A motor unit slides 30 mm sideways on a dovetail rail and is locked by one M4 thumb screw; design the piece between screw and rail. The rail is 18 mm wide at its foot, with a 0.8 mm upright land, then 60° flanks up to a height of 4.5 mm. It runs in a carriage 16 mm wide, whose parallel flank leaves a level gap of about 3.1 mm. The screw comes in horizontally at the carriage's middle, 1.3 mm above the rail's foot, and its tip is 3.2 mm across. The piece must not mark the anodised rail or wander out when the screw is loose, and it must go in without tools. We need 500 a year.

A screw tip alone would dent the anodised flank, so a soft strip spreads its force over the full width of the carriage. Brass is softer than the anodised layer and slides well on it. The bevelled section is constant, so pieces are sawn from strip and then milled.

Between its ends the gib has two parallel 60° faces, 3 mm apart on the level, which leaves about 0.1 mm of play in the gap. It is 4.3 mm high, a little less than the rail.

At each end the back is left unmilled. These two ears, 1.4 mm long and 16.2 mm apart, reach round the sides of the 16 mm carriage. The gib therefore stays put while the rail slides past.

A notch 4.2 mm wide gives the screw a square face to press on. Without it the tip would bear only on the upright strip, 0.8 mm high, at the foot of the gib's back. That lies below the rail's flank, so the gib would tilt.

The part in build123d (millimetres):

```python
"""Gib. An ear at each end reaches round the carriage, so that it stays in as long as the rail does"""

import math
from build123d import *

TAIL_H = 4.5
TAIL_LAND = 0.8
SLIDE_PLAY = 0.1
GIB_T, GIB_SEAT, GIB_NOTCH, GIB_EAR = 3, 1.4, 4.2, 1.4  # the lock screw presses the gib on the rail's whole flank
CARRIAGE_W = 16
UP = (Align.CENTER, Align.CENTER, Align.MIN)


def tan(angle):
    return math.tan(math.radians(angle))


GIB_H, GIB_SPAN = TAIL_H - 2 * SLIDE_PLAY, CARRIAGE_W + 2 * SLIDE_PLAY
GIB_BACK = Pos(GIB_T, 0, TAIL_LAND) * Rot(0, 60, 0)  # the face that lies under the carriage's lip


def gib_section():
    """As (x, z) from the front edge of the rail's foot."""
    return [(TAIL_LAND * tan(30), 0), (GIB_T, 0), (GIB_T, GIB_H), ((TAIL_LAND - GIB_H) * tan(30), GIB_H)]


with BuildPart() as gib:
    with BuildSketch(Plane.XZ):
        Polygon(*gib_section(), align=None)
    extrude(amount=GIB_SPAN / 2 + GIB_EAR, both=True)
    with Locations(GIB_BACK):
        Box(4 * GIB_H, GIB_SPAN, GIB_T, align=UP, mode=Mode.SUBTRACT)
    with Locations((GIB_SEAT, 0, 0)):  # a square seat for the lock screw's tip
        Box(GIB_T, GIB_NOTCH, 2 * TAIL_H, align=(Align.MIN, Align.CENTER, Align.CENTER), mode=Mode.SUBTRACT)

result = gib.part
```
